Background: a survey drone touches down on four soft feet, one at each end of its two skids.

Requirements:
- Fit a plain 20 mm skid tube. From the leg fitting's outer face to the tube's end there are 96.5 mm.
- Touch the ground before anything else. The fitting beside it reaches 13 mm below the skid's axis, and a foam cushion along the skid reaches 20 mm.
- Take 230 N downward with 115 N of drag along the skid, without being stripped off the tube.
- Two cable ties, 3.6 mm wide, are available to hold it. They must not touch the ground or slide along.
- Replaceable in the field once the tube's end plug is out.
- Wet grass and stubble; 200 a year.

Drag tries to pull the foot along the tube, so two cable ties squeeze it on, and the shape is built round them. Three rounded beads are separated by two waists, 5 mm long and 37 mm across. Each tie lies in a waist with its band 2.5 mm below the beads' crowns, and the beads stop it from wandering. A tie's head is about 5 mm high and would stand some 1.5 mm proud of the crowns, so both heads go on top of the skid, away from the ground.

The crowns are 44 mm across. They reach 22 mm below the skid's axis, so they meet the ground 2 mm before the cushion and 9 mm before the leg fitting. The beads curve down to 37 mm at both ends, so the end edges sit 3.5 mm above flat ground.

The foot is 90 mm long and leaves 6.5 mm of tube free. Its 19.4 mm bore grips the 20 mm skid even before the ties are pulled. I turn the profile on foam tube and part it off: the shape is fully round, and 200 a year don't justify a foam mould.

CAD program (CadQuery, mm):

```python
"""Foam foot."""

import cadquery as cq

SKID_D = 20
FOOT_D = 44
FOOT_LONG = 90
FOOT_WAIST = 37
FOOT_TIES = (28, 63)
FOAM_BORE = SKID_D - 0.6


def foot_profile():
    """Three beads with two waists between them for the ties: a start, then each stretch's (middle or None, end), as (radius, z)."""
    r, waist, (a, b) = FOOT_D / 2, FOOT_WAIST / 2, FOOT_TIES
    path, z = [], 0
    for end in (a - 2.5, b - 2.5, FOOT_LONG):
        path.append(((r, (z + end) / 2), (waist, end)))
        if end < FOOT_LONG:
            path.append((None, (waist, z := end + 5)))
    return (waist, 0), path


start, path = foot_profile()
foot = cq.Workplane("XZ").moveTo(*start)
for middle, end in path:
    foot = foot.threePointArc(middle, end) if middle else foot.lineTo(*end)
foot = (
    foot.lineTo(FOAM_BORE / 2, FOOT_LONG)
    .lineTo(FOAM_BORE / 2, 0)
    .close()
    .revolve(360, (0, 0, 0), (0, 1, 0))
)

result = foot
```
